A pet's food bowl is turned in five steps by a small gearmotor. A sprung bolt locks it between steps, and is drawn to let it turn. If a paw holds or turns the bowl, the drive must let go somewhere between 0.3 and 0.6 N m, then pick up again exactly a fifth of a turn on. This gear does that. Datum: the bowl's axis, heights from the floor.

The bowl's hub is a polypropylene stub of 12 mm radius, from 39 to 43 mm high. It has five evenly spaced upright V grooves of 90 degrees, with bottoms at 11.1 mm radius. The gear lies on the face at 39.

The pinion has 16 teeth, module 1.5, 33 mm from the axis, and lies from 40 to 44 mm high. It comes into mesh sideways when the tray is pushed in. A cover leaves room to a radius of about 23.5 mm.

The gear is washed with the bowl, so there is no grease. 10,000 a year.

Gear and clutch become one moulding. Acetal runs dry against nylon or steel and springs back well.

The distance gives 28 teeth: 1.5 x (28 + 16) / 2 = 33 mm. The gear is 4 mm thick, level with the hub, and overlaps the pinion by 3 mm.

Inside, five slots free five curved arms, each 1.35 mm thick. Each carries a tooth that sits in a groove with 0.12 mm of pressure, so there is no rattle. From tooth to root an arm is 10.8 mm long. To climb out it bends 1.02 mm, a strain of 1.5 x 1.35 x 1.02 / 10.8² = 1.8 %, and pushes back with about 5 N. With friction on the 45 degree flanks, five arms at 11 mm hold roughly 0.4 N m.

The arms all point one way, so the two directions will slip at different torques; both are to be tested. A solid ring of 2.6 mm remains under the teeth.

CAD program (CadQuery, mm):

```python
"""Bowl gear."""

import math
import cadquery as cq

FINE_DRAFT = 0.6
MODULE = 1.5
BACKLASH = 0.6
POCKETS = 5
BOWL_TOP = 39
BOWL_TEETH = 28
BOWL_GEAR_W = 4
CLUTCH_R, CLUTCH_DEEP, CLUTCH_ARM, CLUTCH_SWEEP, CLUTCH_RIM = 12, 0.9, 1.35, 48, 16.5  # by the sum it slips at roughly 0.4 N m; both directions are to be tested


def polar(r, degrees):
    return r * math.cos(math.radians(degrees)), r * math.sin(math.radians(degrees))


def gear_outline(plane, teeth, dedendum=1.25):
    """Involute teeth of 20 degrees; the first points along +x."""
    pitch = MODULE * teeth / 2
    base, root, tip = pitch * math.cos(math.radians(20)), pitch - dedendum * MODULE, pitch + MODULE
    involute = lambda r: math.degrees(math.tan(a := math.acos(min(base / r, 1))) - a)
    half = lambda r: 90 / teeth - math.degrees(BACKLASH / 4 / pitch) + involute(pitch) - involute(r)
    outline = plane.moveTo(*polar(root, -half(base)))
    for k in range(teeth):
        middle = k * 360 / teeth
        outline = (
            outline.lineTo(*polar(base, middle - half(base)))
            .threePointArc(polar(pitch, middle - half(pitch)), polar(tip, middle - half(tip)))
            .lineTo(*polar(tip, middle + half(tip)))
            .threePointArc(polar(pitch, middle + half(pitch)), polar(base, middle + half(base)))
            .lineTo(*polar(root, middle + half(base)))
        )
        if k < teeth - 1:
            outline = outline.lineTo(*polar(root, middle + 360 / teeth - half(base)))
    return outline.close()


def flute(tip):
    """The V of 90 degrees, from that radius outward, in which the bowl's clutch engages."""
    return [(tip, 0), (tip + 1.8, -1.8), (tip + 1.8, 1.8)]


def sector(plane, r0, r1, a0, a1):
    middle = (a0 + a1) / 2
    return (
        plane.moveTo(*polar(r0, a0))
        .lineTo(*polar(r1, a0))
        .threePointArc(polar(r1, middle), polar(r1, a1))
        .lineTo(*polar(r0, a1))
        .threePointArc(polar(r0, middle), polar(r0, a0))
        .close()
    )


# Lies on the bowl's hub. Its five spring arms are a slip clutch: while the lock is drawn, a paw or a jam lets it click on, and spares paw and gearmotor
bore = CLUTCH_R + 0.25
gear = gear_outline(cq.Workplane("XY", origin=(0, 0, BOWL_TOP)), BOWL_TEETH).extrude(BOWL_GEAR_W)

# The opening's outline, on a straight block below the gear's underside
below = cq.Workplane("XY", origin=(0, 0, BOWL_TOP - BOWL_GEAR_W))
arm_slot = sector(below, bore + CLUTCH_ARM, CLUTCH_RIM, -12, CLUTCH_SWEEP).extrude(BOWL_GEAR_W)
end_slot = sector(below, bore - 1, CLUTCH_RIM, -12, -7).extrude(BOWL_GEAR_W)
tooth = below.polyline(flute(CLUTCH_R - CLUTCH_DEEP - 0.12)).close().extrude(BOWL_GEAR_W)  # each arm's tooth presses in its flute
opening = below.circle(bore).extrude(BOWL_GEAR_W)
for k in range(POCKETS):
    turn = k * 360 / POCKETS
    for slot in (arm_slot, end_slot):
        opening = opening.union(slot.rotate((0, 0, 0), (0, 0, 1), turn))
for k in range(POCKETS):
    opening = opening.cut(tooth.rotate((0, 0, 0), (0, 0, 1), k * 360 / POCKETS))

# The opening widens upward by the draft, with sharp corners
lower = opening.faces(">Z").val().outerWire()
widening = BOWL_GEAR_W * math.tan(math.radians(FINE_DRAFT))
upper = lower.offset2D(widening, "intersection")[0].translate(cq.Vector(0, 0, BOWL_GEAR_W))
gear = gear.cut(cq.Workplane(obj=cq.Solid.makeLoft([lower, upper])))

result = gear
```
